A servo motor's stator core is a bonded stack, 25.4 mm long, of one repeated sheet. 71 go into each motor, 852,000 a year.

Requirements, measured from the shaft axis:
- Rotor 37.6 mm in diameter, with 0.5 mm running clearance.
- Aluminium housing bored to 76.00 mm, with one flute of 3.4 mm diameter centred at radius 37.3 mm, in line with a tooth. The stack is shrunk in and must still hold 3.61 N m when both are 80 K warmer.
- Twelve coils, one a tooth, 72 turns each of wire 0.65 mm over its enamel, laid by a 1.4 mm needle from the bore. Slot liners are 0.2 mm thick and their lips narrow the slot's mouth by 0.4 mm.
- Each tooth carries 0.19 mWb at peak, at up to 333 Hz.
- End insulators locate by three 1.8 mm pegs at radius 35.3 mm, 120° apart, on tooth centre lines.

At 333 Hz eddy currents govern the loss, and they grow with the square of sheet thickness. So the sheet is 0.35 mm M270-35A, phosphate-coated to insulate it from the next. A progressive die suits 852,000 a year.

Teeth are parallel and 5.6 mm wide: 0.19 mWb over 5.6 × 24.85 mm of steel is 1.37 T, short of saturation. The ring behind the slots is 3.3 mm at its thinnest and carries a little over half a tooth's flux. Slot mouths are 2.4 mm, so 2.0 mm stays open between the liner's lips for the 1.4 mm needle.

The rim is 76.08 mm, a 0.08 mm shrink fit. Aluminium outgrows steel by 76 × 11.5 × 10⁻⁶ × 80 = 0.07 mm, which nearly frees the stack. A 3.1 mm round lobe therefore stands 0.8 mm out of the rim into the flute, sets the stack's angle and holds the torque when hot. Three 2 mm holes take the pegs.

The model, in CadQuery:

```python
"""Stator lamination."""

import math
import cadquery as cq

EXTRUDED_BORE = 74.6
LOBE_ANGLE = 135
LOBE_D = 3.1
SLOTS = 12
STATOR_SHEET_T = 0.35
STATOR_D = 76.08
STATOR_BORE = 38.6
TOOTH_W, TOOTH_TIP, TOOTH_ROOT, SLOT_MOUTH, FIRST_TOOTH = 5.6, 20.7, 33.6, 2.4, 105
PEG_R = 35.3
PEG_HOLE = 2
POSTS = 3


def polar(radius, angle):
    return radius * math.cos(math.radians(angle)), radius * math.sin(math.radians(angle))


def lean(depth, angle):
    return depth * math.tan(math.radians(angle))


LOBE_PLACE = polar(EXTRUDED_BORE / 2, LOBE_ANGLE)


def prism(corners, height):
    """A prism on a closed outline through corners (x, y, radius)."""
    body = cq.Workplane("XY").polyline([corner[:2] for corner in corners]).close().extrude(height)
    for x, y, radius in corners:
        body = body.edges("|Z").edges(cq.selectors.NearestToPointSelector((x, y, height / 2))).fillet(radius)
    return body


def both_sides(corners):
    """The corners of a right half, followed by those of the left."""
    return corners + [(-x, *rest) for x, *rest in reversed(corners)]


def beside_tooth(along, across):
    """A point of the slot on the y axis, measured along and across the tooth to its right."""
    angle = math.radians(90 - 180 / SLOTS)
    return (along * math.cos(angle) - across * math.sin(angle),
            along * math.sin(angle) + across * math.cos(angle))


def slot_corners():
    """One slot between two parallel teeth."""
    slant = math.cos(math.pi / SLOTS)
    tip = beside_tooth(TOOTH_TIP, lean(TOOTH_TIP, 180 / SLOTS) - SLOT_MOUTH / 2 / slant)
    return [(0, TOOTH_ROOT / slant, 0.5), *both_sides([(*beside_tooth(TOOTH_ROOT, TOOTH_W / 2), 0.4), (*beside_tooth(TOOTH_TIP, TOOTH_W / 2), 0.4),
                                                       (*tip, 0.3), (SLOT_MOUTH / 2, STATOR_BORE / 2 - 1.5, 0.3)])]


def stator_rim():
    lobe = cq.Workplane("XY").moveTo(*LOBE_PLACE).circle(LOBE_D / 2).extrude(STATOR_SHEET_T)
    return (
        cq.Workplane("XY")
        .circle(STATOR_D / 2)
        .extrude(STATOR_SHEET_T)
        .union(lobe)
        .edges("|Z")
        .filter(lambda e: e.Center().x < 0)
        .fillet(0.3)  # rounds the lobe's roots
    )


lamination = (
    stator_rim()
    .faces(">Z")
    .workplane(origin=(0, 0, 0))
    .hole(STATOR_BORE)
    .polarArray(PEG_R, FIRST_TOOTH, 360, POSTS)
    .hole(PEG_HOLE)
)

slot = prism(slot_corners(), STATOR_SHEET_T)
for i in range(SLOTS):
    lamination = lamination.cut(slot.rotate((0, 0, 0), (0, 0, 1), i * 360 / SLOTS))

result = lamination
```
